Three plate stacks have to stand at fixed places beside a round robot base, and come along when the robot's layout changes. Design what ties them to the base. It lies on the bench; the datum is the robot's axis, with the dock's centreline as zero.

The base has a radius of 175 mm. On each side of the centreline it has a recess under a ledge, 6.35 mm above the bench: from 25.5 mm off the centreline to a ray at 34 degrees, back to a radius of 155 mm, with 6.5 mm corners. The upright edges at its mouth are rounded by 0.8 mm. The ledges are 6 mm thick, and M6 screws come down through them 161.6 mm out and 38 mm aside.

Stack middles lie at 317 mm, at 0 and ±30 degrees. Each stack, about 13 kg when full, drops over a 12 mm pin 46 mm behind its middle and a 10 mm pin 20 mm in front. Stay within 450 mm and ±45 degrees. 150 a year.

The ledge height settles the thickness: 6.35 mm 6061-T6 plate fills the gap, and the M6 x 12 screws find 6 mm of thread in it. The bench carries the stacks, so the plate only has to keep its shape.

Two tongues enter the recesses, with 0.3 mm of play at their ends and to the part of the base between them. They place the plate before the screws pull it up against the ledges. Between them the edge follows the base at 175.3 mm. The outer edge is an arc at 397 mm, just past the stacks' backs.

All six pin holes are in this one piece, so the stacks keep their places to each other when the plate moves to another dock. They are reamed to 11.98 and 9.98 mm for a press fit. Two 6.6 mm holes near the outer corners allow it to be bolted to the bench. The outline is laser-cut and then milled round its edge. No cutter leaves a sharp inside corner, so the two where the tongues meet the edge between them have a 1 mm radius; the base's corners there are rounded by 0.8 mm, so the 0.3 mm of play remains.

The part in CadQuery (millimetres):

```python
"""Docking plate. The origin is the robot's axis at the bench, z points up, and the dock's centreline runs along -x."""

import math
import cadquery as cq

BASE_R = 175
PAD_W = 51
RECESS_R, RECESS_TO, RECESS_CORNER = 155, 34, 6.5
DOCK_T = 6.35
DOCK_HOLE_Y = 38
LOCK_R = 166
STACK_R, STACK_ANGLES, DOCK_R, DOCK_HALF, DOCK_TONGUE, DOCK_BOLT = 317, (30, 0, -30), 397, 45, 86, (376, 43.3)
MAIN_PIN, SLOT_PIN = (-46, 12, 20), (20, 10, 18)  # place, diameter and length: a stack fits one way only
CLEAR = {1.6: 1.8, 2: 2.4, 2.5: 2.9, 3: 3.4, 4: 4.5, 5: 5.5, 6: 6.6}


def polar(r, angle):
    return (r * math.cos(math.radians(angle)), r * math.sin(math.radians(angle)))


def both_sides(*points):
    """Half an outline, and its mirror image across the x axis."""
    return [*points, *[(x, -y) for x, y in points[::-1]]]


def disc(r):
    return cq.Workplane("XY").circle(r).extrude(DOCK_T)


def round_corners(body, r, *points):
    """Rounds the upright edges nearest to the points (x, y)."""
    upright = body.edges("|Z")
    edges = [upright.edges(cq.selectors.NearestToPointSelector((x, y, DOCK_T / 2))).val() for x, y in points]
    return body.newObject(edges).fillet(r)


DOCK_SCREWS = [(-math.sqrt(LOCK_R**2 - DOCK_HOLE_Y**2), s * DOCK_HOLE_Y) for s in (1, -1)]  # under the ledges' screws, which a key reaches from above through a hole in the robot's turning part


def dock_recess(grow=0):
    """One of the eight recesses beside the docks, for the dock on +x."""
    outline = cq.Workplane("XY").polyline([(100, PAD_W / 2), (220, PAD_W / 2), polar(260, RECESS_TO), polar(120, RECESS_TO)]).close()
    if grow:
        outline = outline.offset2D(grow)
    return (
        outline.extrude(DOCK_T)
        .cut(disc(RECESS_R - grow))
        .edges("|Z")
        .filter(lambda e: e.Center().x < RECESS_R)
        .fillet(RECESS_CORNER + grow)
    )


MAIN_PINS, SLOT_PINS = ([polar(x - STACK_R, a) for a in STACK_ANGLES] for x, *_ in (MAIN_PIN, SLOT_PIN))

tongues = (
    dock_recess(-0.3)
    .rotate((0, 0, 0), (0, 0, 1), 180)
    .mirror("XZ", union=True)
    .intersect(disc(BASE_R + 15))
    .intersect(cq.Workplane("XY").rect(400, 2 * DOCK_TONGUE).extrude(DOCK_T))
)

plate = (
    cq.Workplane("XY")
    .polyline(both_sides((-600, 1), polar(600, 180 - DOCK_HALF), polar(243, 180 - DOCK_HALF), (-213, 108), (-148, 95), (-100, 60)))
    .close()
    .extrude(DOCK_T)
    .intersect(disc(DOCK_R))
)
plate = round_corners(plate, 14, *both_sides(polar(DOCK_R, 180 - DOCK_HALF), polar(243, 180 - DOCK_HALF), (-213, 108)))
plate = plate.cut(disc(BASE_R + 0.3)).union(tongues)
plate = round_corners(plate, 1.7, *both_sides((-math.sqrt(BASE_R**2 - DOCK_TONGUE**2), DOCK_TONGUE)))
plate = round_corners(plate, 1, *both_sides((-math.sqrt(BASE_R**2 - (PAD_W / 2) ** 2), PAD_W / 2)))  # clears the base's corners, which are rounded by 0.8

plate = (
    plate.faces(">Z")
    .workplane(origin=(0, 0, DOCK_T))
    .pushPoints(DOCK_SCREWS)
    .hole(6)
    .pushPoints(MAIN_PINS)
    .hole(MAIN_PIN[1] - 0.02)
    .pushPoints(SLOT_PINS)
    .hole(SLOT_PIN[1] - 0.02)
    .pushPoints([polar(DOCK_BOLT[0], 180 + s * DOCK_BOLT[1]) for s in (1, -1)])
    .hole(CLEAR[6])  # to bolt it to the bench
)

result = plate
```
